Needed: a spring that rocks a gramophone's speed lever back, so that its far end always stays against the speed screw.

Datum: the axis of the lever's 5 mm rod. Along the rod there is 14.8 mm free between a fork's ear and an iron lug. The fork is fixed to the rod; it has a flat face 4 mm to the left of the axis, which rises from 7 to past 14 mm above it, beside the ear, and at rest leans 2° to the left. That face must be pushed to the left. To the right, the rim of the base plate offers a seat 8 mm below the axis, from 15 to 21 mm out.

The screw sits 59 mm from the axis and should feel about 1.5 N, so 90 N mm. The lever rocks less than 3°. No screws or extra holes, please. 20,000 a year.

A torsion spring round the rod needs no fixing of its own: the rod holds the coils and each leg rests on its neighbour.

I use 1 mm spring wire with a mean coil diameter of 7 mm, which leaves 0.5 mm all round the rod. About 7.2 turns at a pitch of 1.8 mm take 14 mm of the 14.8 mm. One leg rises 14 mm along the fork's face. The other runs 21 mm out, sloping down to the rim.

Its rate is 206,000 × 1⁴ / (64 × 7 × 7.2) = 64 N mm per radian. Wound up by 100° on fitting, it gives 111 N mm, or 1.9 N at the screw. Because the preload is so much larger than the 3° of rocking, the force hardly changes over the travel.

Bending stress is about 1,270 MPa at the inside of the coil, high but usual for hard-drawn spring wire that is hardly cycled. The spring is coiled and its legs formed on one machine. The model shows it fitted, already wound up. It must be coiled 100° more open than drawn: about 6.9 turns with a mean diameter of 7.3 mm, and the rim's leg pointing 100° further down. Made as drawn, it would not push at all.

The model, in FreeCAD:

```python
"""Lever spring, as fitted: wound up by 100° from its free shape.

The rod's axis is z; y runs up the fork's face, 2° to the left of upright.
"""

import FreeCAD as App
import Part
from FreeCAD import Vector

TILT = 2
WIRE_D = 1
WIRE_R = 3.5
WIRE_PITCH = 1.8
WIRE_LEGS = (14, 21)
WIRE_SLOPE = 11.3
WIRE_ANGLE = 7 * 360 + 90 - TILT - WIRE_SLOPE

height = WIRE_PITCH * WIRE_ANGLE / 360
helix = Part.makeHelix(WIRE_PITCH, height, WIRE_R)
helix.rotate(Vector(0, 0, 0), Vector(0, 0, 1), 180)

# The lever spring's leg on the fork, its coils, and its leg on the plate.
circle = Part.Circle(Vector(-WIRE_R, 0, 0), Vector(0, -1, 0), WIRE_D / 2)
profile = Part.Wire(circle.toShape())
section = Part.Face(profile)

fork_leg = section.extrude(Vector(0, WIRE_LEGS[0], 0))
coils = Part.Wire(helix).makePipeShell([profile], True, True)
plate_leg = section.extrude(Vector(0, -WIRE_LEGS[1], 0))
plate_leg.rotate(Vector(0, 0, 0), Vector(0, 0, 1), WIRE_ANGLE)
plate_leg.translate(Vector(0, 0, height))

result = fork_leg.fuse(coils).fuse(plate_leg)
Part.show(result)
```
